A drone's arm folds sideways about an upright pin. The arm's fork is 33 mm high over both lugs, with a 19.1 mm gap between them. The fixed knuckle in the gap is 18 mm high, with a 0.5 mm shim washer at each end. All bores are reamed to 6 mm. The upper lug has a recess 8 mm wide and 1.5 mm deep; below the lower lug, 10 mm of height is free. The rotor's thrust bends the joint with 38.1 N m in the upright plane along the arm. The arm is folded by hand several times a day, in spray liquid and dust. 1600 pins a year.

The lugs' centres are 26 mm apart, so each pushes on the pin with 38.1/0.026 = 1.47 kN. Counted as point forces 7 mm apart, that bends the pin with 10.3 N m, or about 490 MPa on a 6 mm shank. Ordinary stainless would yield. 420, hardened to 38 HRC, yields near 1000 MPa. It resists rust less well than ordinary stainless, so the pin is blackened and fitted with grease.

It is a shoulder bolt, turned, hardened and then ground to 5.97 mm for a close running fit. No grinding wheel can cut a sharp corner between shank and head: the radius that it leaves would catch on the bore's edge and hold the head off the recess's floor. The wheel therefore runs out into a groove turned under the head, 1 mm wide and 5.5 mm in diameter. The groove lies at the outer end of the upper lug's bore, where the pin is hardly bent. The 30.8 mm shank ends 0.7 mm inside the lower lug's face. The locknut therefore bears on the lug and can take up the 0.1 mm of end play. The M5 thread reaches at least 1 mm beyond the nut, which is 6.2 to 6.8 mm high. The head, 7.7 mm across, sits in the recess, and a 3 mm hexagon socket holds the pin while the nut is turned.

The model, in OpenSCAD:

```openscad
// Pivot pin. A shoulder bolt; z = 0 under its head.

$fn = 96;
eps = 0.01;

LEAD_IN = 0.4;
EDGE = 0.3;
PIVOT_D = 6;
PIN_HEAD_D = 7.7;
PIN_HEAD_H = 2.5;
PIN_PLAY = 0.03;
PIN_KEY = 3;
PIN_KEY_DEPTH = 2;
PIN_PILOT = [3.1, 2.5];
PIN_SHANK = 30.8;
PIN_THREAD_D = 5;
PIN_THREAD = 8.5;
PIN_RELIEF = [3.8, 1.5];
PIN_GROOVE = [5.5, 1];  // diameter and width; the grinding wheel runs out in it, under the head

// A solid of revolution about z, from [radius, z] corners.
module turned(outline) {
    rotate_extrude()
        polygon(outline);
}

// A blind hole from z = 0 downward, with the drill's point.
module drilled(d, depth) {
    turned([[0, eps], [d / 2, eps], [d / 2, -depth], [0, -depth - 0.3 * d]]);
}

r = (PIVOT_D - PIN_PLAY) / 2;
head = PIN_HEAD_D / 2;
relief_d = PIN_RELIEF[0];
relief = PIN_RELIEF[1];
groove_d = PIN_GROOVE[0];
groove = PIN_GROOVE[1];
tip = -PIN_SHANK - PIN_THREAD;
thread = PIN_THREAD_D / 2;

difference() {
    turned([
        [0, PIN_HEAD_H],
        [head - LEAD_IN, PIN_HEAD_H],
        [head, PIN_HEAD_H - LEAD_IN],
        [head, 0],
        [groove_d / 2, 0],
        [groove_d / 2, -groove],
        [r, -groove],
        [r, EDGE - PIN_SHANK],
        [r - EDGE, -PIN_SHANK],
        [relief_d / 2, -PIN_SHANK],
        [relief_d / 2, -PIN_SHANK - relief],
        [thread, -PIN_SHANK - relief],
        [thread, tip + 0.5],
        [thread - 0.5, tip],
        [0, tip]
    ]);
    translate([0, 0, PIN_HEAD_H - PIN_KEY_DEPTH])
        cylinder(h = PIN_KEY_DEPTH + eps, d = PIN_KEY / cos(30), $fn = 6);
    translate([0, 0, PIN_HEAD_H])
        drilled(PIN_PILOT[0], PIN_PILOT[1]);
}
```
